A 9 kg bench stand that students push about needs a foot under each of its four legs, 40 a year, to grip the bench and hold the leg's end 25 mm above it. The leg is 25 mm square with an M5 thread on its axis; the screw tightens on a metal spacer, 9 mm across and 11 long, through a washer 15 mm across and 1.2 thick, and its 2.75 mm head must not touch the bench. A glass tank stands close by: its nearest corner is only 22 mm from the leg's axis, and the foot must not touch it, though it may reach outward freely; a tipping stand puts about 50 N on one foot, and the bench is often wet.

The foot must carry the whole leg and still miss a glass corner 22 mm from the leg's axis. A round foot on centre could be at most 44 mm across. I make it 76 mm and put the screw 18 mm off centre. Turned away from the tank, it ends 20 mm from the axis on the glass side, so it can clear by up to 2 mm. The flat top still reaches 18.5 mm there, past the leg's corners at 17.7 mm. The long side points outward and widens the stand's base.

Natural rubber grips a wet bench. It is cut from rod and drilled, as 40 a year need no mould.

The 8.7 mm hole grips the 9 mm spacer, which takes the screw's force. A 16 mm counterbore, 13 deep, leaves 12 mm of rubber against the 11 mm spacer, so the washer sinks in by 1 mm and holds the foot firmly. The screw head stays 10 mm above the bench. Both rims have 1.5 mm bevels.

CAD program (CadQuery, mm):

```python
"""Foot."""

import cadquery as cq

PUCK_D, PUCK_H, PUCK_EDGE = 76, 25, 1.5
FOOT_OFFSET = 18  # the screw is off centre, so that each foot is set clear of the tank
FOOT_HOLE, FOOT_BORE_D, FOOT_BORE_DEPTH = 8.7, 16, 13  # the hole grips a spacer, on which the screw tightens; its washer sinks 1 into the rubber

foot = (
    cq.Workplane("XY")
    .circle(PUCK_D / 2)
    .extrude(PUCK_H)
    .edges("%CIRCLE")
    .chamfer(PUCK_EDGE)
)
hole = cq.Workplane("XY").center(-FOOT_OFFSET, 0).circle(FOOT_HOLE / 2).extrude(PUCK_H)
bore = cq.Workplane("XY").center(-FOOT_OFFSET, 0).circle(FOOT_BORE_D / 2).extrude(FOOT_BORE_DEPTH)

result = foot.cut(hole).cut(bore)
```
